- A hand-turned wheel that jams against a camera holder, so that the holder cannot turn on its stud.
- Datum: the holder's flat top face, with the stud's axis as centre. The holder is 36 mm wide; its rounded edges leave 28.5 mm of that flat at the stud.
- Stud: steel, 1/4-20 UNC. A fixed 10 mm collar has its underside 7 mm above the datum, and the thread starts 2 mm below that collar.
- The wheel must fit between holder and collar, and must not overhang the holder's width.
- It is loosened and tightened by pupils' fingers, without tools, many times a year.
- Indoor use.
- One per stand, 2,000 a year.

Only 7 mm is free between holder and collar, so the wheel is 6.5 mm high. Grip has to come from diameter instead: 29 mm gives the fingers a good lever and stays within the 36 mm holder. The wheel's underside is flat over 27 mm, so all of it bears on the holder's 28.5 mm flat.

The body is injection moulded in PA6. A solid disc would sink as it cooled, so it is a 1.8 mm rim and a 12.4 mm hub on a 2.5 mm web, open at the top. The rim widens slightly toward the open side for release, and its lower edge is rounded.

A thread cut in nylon would wear under repeated jamming. The hub therefore has an 8 mm bore, formed by a pin in the mould, for a short brass 1/4-20 insert. The insert is 6.35 mm long and fits within the wheel's height. The hub runs the full 6.5 mm, so its whole length backs the insert, with 2.2 mm of wall around it.

CAD program (CadQuery, mm):

```python
"""Lock wheel. A jam nut: screwed down on the holder, it keeps the holder from turning on the stud."""

import cadquery as cq

CAMERA_INSERT_D = 8
THUMB_D = 29
THUMB_H = 6.5

d_low = THUMB_D - 0.4
d_high = THUMB_D
height = THUMB_H
hub = 6.2
tip = CAMERA_INSERT_D / 2
root = CAMERA_INSERT_D / 2

low, high, web = d_low / 2, d_high / 2, 2.5
nut = (
    cq.Workplane("XZ")
    .polyline([(tip, 0), (low, 0), (high, height), (high - 1.8, height), (low - 1.8, web), (hub + 0.2, web), (hub, height), (root, height)])
    .close()
    .revolve(360, (0, 0, 0), (0, 1, 0))
    .faces("<Z")
    .edges(cq.selectors.RadiusNthSelector(-1))
    .fillet(0.8)
)

result = nut
```
